When the pump of our pool robot stops, or the owner lifts out the basket, the dirt must not fall back through the inlet. This flap closes it.

It lies on top of a flat sleeve inside the basket. Datum is a row of four 4.2 mm holes in the sleeve's 2.6 mm top wall, at x = ±20 and ±60. The mouth begins 5 mm in front of that row, ends at 25.5 mm, and is 144 mm wide. The sleeve's top reaches from 6.5 mm behind the row to 28.5 mm in front, and is 150 mm wide. Under the top wall, the sleeve's rear wall stands 3.8 mm behind the row, and 22 mm are free down to the inlet's throat.

Water rises through the mouth at about 1 m/s and must open the flap by itself, with leaves and grit in it. It works in chlorinated or salt water, thousands of times. Fitting and changing it should need no tools. 80,000 a year.

A rubber sheet that bends along one line needs no hinge pin for grit to jam. I mould flap, hinge and fixings as one piece of TPE.

The sheet is 150 x 35 mm, flush with the sleeve's top, so it overlaps the mouth by 3 mm at the front and both ends. At 1.5 mm it is stiff enough to lie flat and close by its own spring.

It should bend in one place only. A groove 3 mm wide, from 4 to 7 mm in front of the holes, thins it to 0.8 mm just over the mouth's rear edge. The groove is on the upper face, so the face that seals stays smooth.

Four studs hold it. Each has a 4.1 mm neck and a 6 mm head, which tapers into a tail 3.5 mm thick and 12 mm long, and is pulled through its hole by hand. A short tip, tapered to 2.4 mm, would jam 1.1 mm deep in the 2.6 mm wall, and leave nothing to grip below. The tail goes through first: 12.6 mm pass freely before the taper fills the hole, so 12.6 - 2.6 = 10 mm stand out under the wall to grip. Once fitted, it ends 22 - 3 - 12 = 7 mm above the throat. The tails stay in the water's way. How far the current opens the flap, how long the thin strip lasts, and whether hair catches on the tails, must be tested in water.

CAD program (CadQuery, mm):

```python
"""Inlet flap, drawn upside down: z = 0 is the face that lies on the sleeve, the studs point up, and y runs to the front from the row of holes."""

import cadquery as cq

WALL = 2.6  # the sleeve's top wall
INLET_L = 140
INLET_W = 25
FLAP_STUDS = (-60, -20, 20, 60)
FLAP_ROW = 11
TAIL_D = 3.5  # passes the 4.2 mm holes freely
TAIL_L = 12


def stud(panel):
    """A rubber stud that is pulled through a wall by its tail."""
    return (
        cq.Workplane("XZ")
        .polyline([(0, -0.5), (2.05, -0.5), (2.05, panel), (3, panel), (3, panel + 0.8), (TAIL_D / 2, panel + 3), (TAIL_D / 2, panel + 3 + TAIL_L), (0, panel + 3 + TAIL_L)])
        .close()
        .revolve(360, (0, 0, 0), (0, 1, 0))
    )


flap = (
    cq.Workplane("XY")
    .center(0, FLAP_ROW)
    .rect(INLET_L + 10, INLET_W + 10)
    .extrude(-1.5)
    .edges("|Z")
    .fillet(4)
)

# the groove in which it bends
groove = cq.Workplane("XY", origin=(0, 4, -2)).box(2 * INLET_L, 3, 1.2, centered=(True, False, False))
flap = flap.cut(groove)

for x in FLAP_STUDS:
    flap = flap.union(stud(WALL).translate((x, 0, 0)))

result = flap
```
